Needed: the floor that carries the battery in a foam flying wing's nose, 1,000 a year. Stations run aft from the nose, x from the centre line; mm.

- Pack: 145 x 50 x 35, 500 g, its middle anywhere from station 165 to 210. Two 20 mm straps go round it at stations 200 and 228. Launch pushes it back with 35 N.
- Two 6 mm stops, front faces at stations 86 and 283, each with a 40 wide tab.
- Power board: M3 screws on 58 x 62, centred at (20, 325).
- Airspeed sensor: 20 x 24, stuck down at (-46, 262), with its hose tee at (-42, 322).
- Two webs from the launch hook below: 6 thick, 36 long with a 20 long tab, at x ±16, station 258. They can push up with 200 N.

The bay is ±40 wide at station 60, ±76 at 150 and ±96 from 250. Its foam floor is hollow from station 226 aft, ±57 wide. Another tray starts at station 367. Every gram counts.

The tray spreads point loads into soft foam, so it wants a stiff, light sheet that glues well. That is 3 mm plywood, laser-cut and sealed.

It is 72 mm wide under the front of the pack, then widens to 136 for the power board and sensor and to rest on 11 mm of foam at each side of the hollow, and runs from station 78 to 363. The stops' tabs drop into slots, so the launch push of 35 N bears on wood: 35 / (40 × 3) = 0.3 MPa. Strap slots, 3 by 22 mm, stand at x ±26.5, close to the pack's sides, so the straps pull straight down.

Two slots take the hook's webs, and the middle round them stays solid because a blow from below arrives there. Elsewhere five windows save mass: one under the front of the pack, three beside the middle and behind it, and one of 42 by 46 under the power board, inside its four 3.4 mm screw holes.

The window beside the rear stop is 32 wide and its inner edge is at x -26, which leaves 6 mm of wood between it and the stop's slot. At 40 wide, like the window behind it, it would run 2 mm into the slot, and the tab would have no wood at its x -20 end.

The part in CadQuery (millimetres):

```python
"""Battery tray."""

import cadquery as cq

GLUE = 0.1  # play of a glued seat
PLY = 3
BATTERY_TRAY = [(36, 78), (36, 222), (68, 244), (68, 363)]
BATTERY_TRAY_HOLES = [(-42, 296, 32, 28), (-38, 343, 40, 18), (46, 264, 24, 30), (0, 135, 16, 64)]  # it is solid over the hook and at the ends of the rear stop's tab
BATTERY = (50, 145, 35)
STOPS = (86, 283)
STOP_T = 6
STOP_TAB = 40
STRAPS, STRAP_W, STRAP_T = (200, 228), 20, 1.5
HOOK_AT = 258
HOOK_WEB_T = 6
HOOK_WEB_X = 16
HOOK_WEB_TAB = 20
M3_CLEAR = 3.4
POWER_AT = (20, 325)
POWER_HOLES = (58, 62)


def at(x, station):
    return (x, -station)


def whole(half):
    """A symmetric outline from its right half."""
    return [*half, *((-x, s) for x, s in half[::-1])]


def tile(size, radius, points):
    """Plates with round corners, centred on the points."""
    return cq.Workplane("XY").pushPoints(points).rect(*size).extrude(PLY).edges("|Z").fillet(radius)


tray = (
    cq.Workplane("XY")
    .polyline([at(x, s) for x, s in whole(BATTERY_TRAY)])
    .close()
    .extrude(PLY)
    .edges("|Z")
    .fillet(6)
)

tray = (
    tray.pushPoints([at(0, s + STOP_T / 2) for s in STOPS])
    .rect(STOP_TAB + 2 * GLUE, STOP_T + 2 * GLUE)
    .cutBlind(PLY)
)

straps = [at(side * (BATTERY[0] / 2 + STRAP_T), s) for s in STRAPS for side in (1, -1)]
tray = tray.cut(tile((2 * STRAP_T, STRAP_W + 2), 1, straps))

tray = (
    tray.pushPoints([at(side * HOOK_WEB_X, HOOK_AT) for side in (1, -1)])
    .rect(HOOK_WEB_T + 2 * GLUE, HOOK_WEB_TAB + 2 * GLUE)
    .cutBlind(PLY)
)

for x, station, wide, long in BATTERY_TRAY_HOLES:
    tray = tray.cut(tile((wide, long), 6, [at(x, station)]))

tray = tray.cut(tile((POWER_HOLES[0] - 16, POWER_HOLES[1] - 16), 8, [at(*POWER_AT)]))
screws = [
    at(POWER_AT[0] + i * POWER_HOLES[0] / 2, POWER_AT[1] + j * POWER_HOLES[1] / 2)
    for i in (-1, 1)
    for j in (-1, 1)
]
tray = tray.pushPoints(screws).circle(M3_CLEAR / 2).cutBlind(PLY)

result = tray
```
